Three motor leads, each 2.2 mm thick, leave a servo motor through a slot milled in its aluminium frame. The slot is 28 mm long and 10 wide with round ends, and the wall is 6.5 mm thick at the slot's middle. The slot runs across the motor, over a round bore of 116 mm, so the wall grows to 8.2 mm at the slot's ends. Its edges would cut the insulation as the motor shakes, so line it.

The part goes in from outside and must not fall through. Outside, a gasket's edge runs parallel to the slot, 6.5 mm from its middle, and must not be lifted. Inside, nothing may stand out beyond the wall. The leads carry mains-level voltage, and the metal reaches about 100 °C. Make 6,000 a year.

Hot metal on one side and live leads on the other call for an insulating, flame-retardant plastic: PBT-GF30 V0, injection-moulded.

The body is 27.7 x 9.7 mm, which leaves 0.15 mm all round in the slot for adhesive, and 6.5 mm long, so it ends flush with the wall at the slot's middle. Its own wall is about 1.1 mm. That keeps an opening of at least 25.3 x 7.3 mm, ample for three leads side by side.

With a flat end the body would be too short at the slot's ends: it would stop 1.7 mm before the wall does, and a lead could chafe on the bare edge there until the frame is live. So the body's inner end is curved to the bore's radius of 58 mm, which keeps it 6.5 mm long in the middle and makes it 8.1 mm long at the ends.

A flange 1.2 mm thick stops it from falling through. It stands out 1.2 mm round the slot and so ends 6.2 mm from the middle, 0.3 mm before the gasket.

Both mouths are rounded by 0.6 mm where the leads bend over them. The sides have 1° of draft toward the inner end, and the mould parts under the flange.

The part in build123d (millimetres):

```python
"""Lead bush."""

from build123d import *

LEAD_SLOT_L = 28
LEAD_SLOT_W = 10
FRAME_SHOULDER_BORE = 116  # the round bore under the slot
BUSH_WALL, BUSH_LENGTH, BUSH_FLANGE, BUSH_PLAY = 1.2, 6.5, 1.2, 0.15  # lines the lead slot
PLASTIC_DRAFT = 1

with BuildPart() as bush:
    for z, out, length, taper, mode in ((-BUSH_WALL, BUSH_FLANGE, BUSH_WALL, 0, Mode.ADD), (0, -BUSH_PLAY, BUSH_LENGTH + 2, PLASTIC_DRAFT, Mode.ADD),
                                        (-BUSH_WALL, -BUSH_WALL, BUSH_WALL + BUSH_LENGTH + 2, PLASTIC_DRAFT, Mode.SUBTRACT)):
        with BuildSketch(Plane.XY.offset(z)):
            SlotOverall(LEAD_SLOT_L + 2 * out, LEAD_SLOT_W + 2 * out)
        extrude(amount=length, taper=taper, mode=mode)
    # The bore trims the 2 mm to spare, so that the inner end is flush with the wall all round
    with Locations(Pos(Z=BUSH_LENGTH + FRAME_SHOULDER_BORE / 2) * Rot(X=90)):
        Cylinder(FRAME_SHOULDER_BORE / 2, LEAD_SLOT_L, mode=Mode.SUBTRACT)
    mouths = bush.faces().sort_by(Axis.Z)
    fillet([edge for mouth in (mouths[0], mouths[-1]) for edge in mouth.inner_wires()[0].edges()], BUSH_WALL / 2)

result = bush.part
```
